We need the end piece of a floor rail girder. Five girders, each 4 m long, are bolted end to end into one line for a travelling gantry, and this piece closes each girder end and makes the joint.

Datum: the middle of the web. The web is 8 mm thick and 350 mm high. It ends short of the flanges, which are 200 mm wide and lie above and below it. The next girder's end is identical and meets yours face to face.

At the two ends of a line the same piece carries a buffer stop. Take 12 kN along the rail, 282 mm above the datum and 75 mm to one side. At the joints the nearest foot is only 100 mm away, so the gantry's weight bends them little. Spanners must reach the bolts from either side of the web.

Quantity: 600 a year.

The buffer load governs, not the gantry. It tips the joint about its lower edge with 12 kN x 457 mm = 5.5 kN m.

I use a flat plate of S235, laser-cut and welded in between the flanges and against the web. It fills the girder's section, 200 x 350 mm, so there is weld on three lines.

Four M16 bolts sit at ±60 and ±120 mm. The upper two then take about 9 kN each, and the load's 75 mm to the side adds 3.7 kN to one of them. Each hole is some 55 mm from both web and flange, which leaves room for a spanner on a 24 mm head.

At 15 mm thick, a strip 110 mm wide sees at most 12,700 x 55 / 4125 = 170 MPa, and less in fact because two edges hold it. The 17.5 mm holes leave play for lining up the rail tops before tightening. The pattern is symmetrical, so one plate fits either end.

The model, in CadQuery:

```python
"""Joint plate."""

import cadquery as cq

CLEAR = {4: 4.5, 5: 5.5, 6: 6.6, 8: 9, 10: 11, 12: 13.5, 16: 17.5}  # ISO 273 medium
FLANGE_W = 200
WEB_H = 350
END_T = 15
JOINT_BOLTS = [(x, z) for x in (-60, 60) for z in (-120, 120)]

result = (
    cq.Workplane("XZ")
    .rect(FLANGE_W, WEB_H)
    .pushPoints(JOINT_BOLTS)
    .circle(CLEAR[16] / 2)
    .extrude(END_T / 2, both=True)
)
```
